This part closes the front or back of a liquid cell and lets the measuring beam through.

- It covers a core 12.5 mm wide and 45 mm high, whose flat front face is the datum. The core is quartz glass, and the joint is permanent, leak-tight and free of filler.
- From the foot, the core has a floor up to 2.5 mm, then a 2 mm slot on the centreline. From 37.5 mm the slot widens to 10 mm at 44.7 mm. There a 0.3 mm break at 45 degrees begins, which must carry on round the mouth.
- The core's side faces have 0.5 mm bevels at foot and rim, which must run on over this part.
- The core is 10 mm deep, and the cell with one of these on each face must measure 12.4 to 12.6 mm, to slide into a 12.65 mm holder.
- Light of 200 to 1,000 nm crosses it between 3.5 and 25 mm up.
- It is wiped daily, rinsed with ethanol and bleach, and sometimes steamed at 121 °C.
- 10,000 a year.

Light of 200 nm rules out ordinary optical glass, so this is clear UV quartz glass, which also fuses to the core.

Two windows share the 2.5 mm left by a 10 mm core in a 12.5 mm cell, so each is 1.25 mm thick. The plate covers the core's full 12.5 by 45 mm and seals on every edge of the slot in one plane. It is sawn oversize from sheet, and both faces are lapped and polished while it is still a plain rectangle. The outline and edges are ground after fusing, so a small misplacement cleans up.

All four edges of the outer face get 0.5 mm bevels, which lead the cell into its holder and resist chips. The four corners are cut by the same 0.5 mm to carry on the core's bevels. At the mouth, the inner edge is broken by 0.3 mm over 10 mm and ends in a quarter cone at each corner, as a pointed wheel leaves it. That keeps 0.45 mm of flat rim between break and bevel.

The model, in build123d:

```python
"""Window. Polished clear plate; the wetted face is z = 0."""

from build123d import *

BODY = 12.5  # standard cuvette, for a sprung holder of 12.65 to 13
HEIGHT = 45  # standard cuvette
PATH = 10  # between the windows: the depth of every piece of the core
MOUTH = 10  # between the tops of the funnel's slopes: square, so that the rim is even all round
BEVEL = 0.5  # on all twelve outer edges of the fused cell
BREAK = 0.3  # round the mouth of the fused cell, left by a pointed cone wheel
WINDOW = (BODY - PATH) / 2
FUNNEL_TOP = HEIGHT - BREAK
STANDING = (Align.CENTER, Align.MIN, Align.MIN)  # all pieces are drawn flat, with the foot at y = 0

with BuildPart() as window:
    Box(BODY, HEIGHT, WINDOW, align=STANDING)
    chamfer(window.edges().group_by(Axis.Z)[-1], BEVEL)
    # The bevels of the core's side faces run on over the corners.
    with BuildSketch() as outline:
        Rectangle(BODY, HEIGHT, align=STANDING[:2])
        chamfer(outline.vertices(), BEVEL)
    extrude(amount=WINDOW, mode=Mode.INTERSECT)
    # The mouth's break turns each corner in a quarter cone and runs on along the core.
    with BuildSketch(Plane.YZ):
        Polygon((FUNNEL_TOP, 0), (HEIGHT, 0), (HEIGHT, BREAK), align=None)
    extrude(amount=MOUTH / 2, both=True, mode=Mode.SUBTRACT)
    with Locations(Plane.XZ.offset(BREAK / 2 - HEIGHT)), GridLocations(MOUTH, 0, 2, 1):
        Cone(BREAK, 0, BREAK, mode=Mode.SUBTRACT)

result = window.part
```
